- Pivot of a folding propeller blade: the blade must swing freely, and the pin must never come out.
- Stack, from below: hub plate 1.5 mm thick with a 2.55 hole; blade root 2.6 thick with a 3.32 hole; top plate 2 thick with a 3.25 hole and a 4.9 mm recess for a head, its floor 0.9 below the plate's rim.
- The upper plate rests on the hub's post, which leaves 0.1 mm of height to spare for the blade.
- All three are glass-filled nylon and must not be squeezed.
- At 9,000 rpm a 4.2 g blade, centred 60 mm out, pulls sideways with about 225 N.
- Damp outdoor air.
- 160,000 a year.

A screw could loosen under vibration, and a plain rivet would clamp the blade. This is a shoulder rivet. Its shoulder, 3.2 mm across and 3.8 long, stands on the lower plate and sets the height, so closing the tail can't squeeze the blade.

Cold heading suits 160,000 small pins and wastes little wire. C10C is soft enough to roll over afterwards. Nickel plating keeps rust off, except at the rolled rim: its edge stretches by 56% (3.9 / 2.5 = 1.56), and the plating cracks there. A drop of lacquer must seal each rim after closing.

The head is 4.6 mm across and 0.8 thick, and sits 0.1 below the top plate's rim. The tail is 2.5 mm and passes through the lower plate. A 1.5 mm bore in its end lets it roll out to 3.9 mm with little force on the nylon. The program draws the pin with this rim, which wouldn't pass the 2.55 hole. The pin must be headed with a straight tail, 2.5 mm long and bored 1.6 deep: the rim's 3.05 mm³ takes 0.97 mm of the tail's 3.14 mm² ring, below the 1.5 mm plate.

The lower plate takes roughly half the pull. That is about 110 N on 4.9 mm², or 22 MPa of shear. Pressure is highest in the top plate, which is 1.1 mm thick under the head: 112 / (3.2 × 1.1) = 32 MPa. The head has a shallow hexagon socket.

CAD program (FreeCAD, mm):

```python
"""Blade pin, drawn as set, with its tail already rolled over. Its head is up, and the top plate's rim lies at z = 29."""

import math
import FreeCAD as App
import Part
from FreeCAD import Vector

HUB_TOP = 29
PLATE_T = 2
ROOT_T = 2.6
HUB_T = 1.5
BLADE_PIN_D = 3.2


def polar(r, angle):
    return r * math.cos(math.radians(angle)), r * math.sin(math.radians(angle))


def turned(profile):
    """A profile of radii and heights, turned about z."""
    points = [Vector(r, 0, z) for r, z in profile]
    face = Part.Face(Part.makePolygon(points + points[:1]))
    return face.revolve(Vector(0, 0, 0), Vector(0, 0, 1), 360)


ROOT_Z = HUB_TOP - PLATE_T - 0.05 - ROOT_T
HUB_Z = ROOT_Z - 0.05 - HUB_T
BLADE_PIN_HEAD, BLADE_PIN_TAIL, BLADE_PIN_ROLL, BLADE_PIN_SOCKET = (4.6, 0.8), (2.5, 1.5, 0.6), (3.9, 0.3), (1.5, 0.5)
HEAD_SEAT = HUB_TOP - BLADE_PIN_HEAD[1] - 0.1
BLADE_PIN_PROFILE = [(0, HUB_TOP - 0.1), (BLADE_PIN_HEAD[0] / 2, HUB_TOP - 0.1), (BLADE_PIN_HEAD[0] / 2, HEAD_SEAT), (BLADE_PIN_D / 2, HEAD_SEAT), (BLADE_PIN_D / 2, HUB_Z + HUB_T),
                     (BLADE_PIN_TAIL[0] / 2, HUB_Z + HUB_T), (BLADE_PIN_TAIL[0] / 2, HUB_Z)]


def blade_pin_socket():
    flats, depth = BLADE_PIN_SOCKET
    floor = BLADE_PIN_PROFILE[0][1] - depth
    points = [Vector(*polar(flats / math.sqrt(3), 60 * k), floor) for k in range(6)]
    return Part.Face(Part.makePolygon(points + points[:1])).extrude(Vector(0, 0, HUB_TOP - floor))


(_, bore, depth), (d, h) = BLADE_PIN_TAIL, BLADE_PIN_ROLL
pin = turned([*BLADE_PIN_PROFILE, (d / 2, HUB_Z), (d / 2, HUB_Z - h), (bore / 2, HUB_Z - h), (bore / 2, HUB_Z + depth), (0, HUB_Z + depth)])
pin = pin.cut(blade_pin_socket())

result = pin
Part.show(result)
```
